- Job: hold a battery down in the base of an indoor delivery robot, and come off quickly when the battery is changed.
- Battery: 125 mm wide, 230 mm long, 150 mm high, 5.5 kg, with a flat top. Datum: the middle of that top.
- It stands on foam that must stay squeezed by 1.5 mm.
- Two upright M6 threaded rods stand on the long centreline, 126 mm either side of the datum. Each has one nut set level with the battery's top and one nut above.
- Load: take 300 N upward from the battery, for foam pressure and shocks at lift sills, at worst all at the middle.
- Dry indoor air, 10 to 40 °C.
- 300 a year.

The bar is a beam over a 252 mm span with 300 N at its middle, so the moment is 300 x 252/4 = 18.9 N m. A flat strip 32 mm wide and 2 mm thick would see almost 900 MPa and bend. Folding up both edges to 13 mm raises the section modulus from 21 to about 167 mm³, and the stress falls to about 113 MPa, which DC01 steel carries.

It is laser cut from 2 mm sheet, folded to a channel and zinc plated. The flat web lies on the battery, so no edge cuts into the case, and the flanges point up. Between them 28 mm is free, enough to turn a socket on an M6 nut.

The bar is 272 mm long, which leaves 10 mm beyond each rod. The 6.6 mm holes drop easily over both rods. The lower nuts set its height, so the foam's squeeze doesn't depend on how hard the upper nuts are tightened.

CAD program (OpenSCAD, mm):

```openscad
// Battery bar.

$fn = 96;
eps = 0.01;

BRACKET = 2;
CLEAR_6 = 6.6;  // clearance hole
ROD_Y = 126;
BAR_W = 32;
BAR_H = 13;

// A rectangle standing on the x axis, with its two lower corners rounded.
module trough(width, height, r) {
    hull() {
        for (x = [-1, 1])
            translate([x * (width / 2 - r), r])
                circle(r);
        translate([-width / 2, r])
            square([width, height - r]);
    }
}

// The section of a folded sheet: t is the thickness and the inside radius.
module channel(width, height, t) {
    difference() {
        trough(width, height, 2 * t);
        translate([0, t])
            trough(width - 2 * t, height - t + eps, t);
    }
}

module holes(points, d) {
    for (p = points)
        translate(p)
            circle(d = d);
}

difference() {
    rotate([90, 0, 0])
        linear_extrude(2 * (ROD_Y + 10), center = true)
            channel(BAR_W, BAR_H, BRACKET);
    translate([0, 0, -eps])
        linear_extrude(BRACKET + 2 * eps)
            holes([[0, -ROD_Y], [0, ROD_Y]], CLEAR_6);
}
```
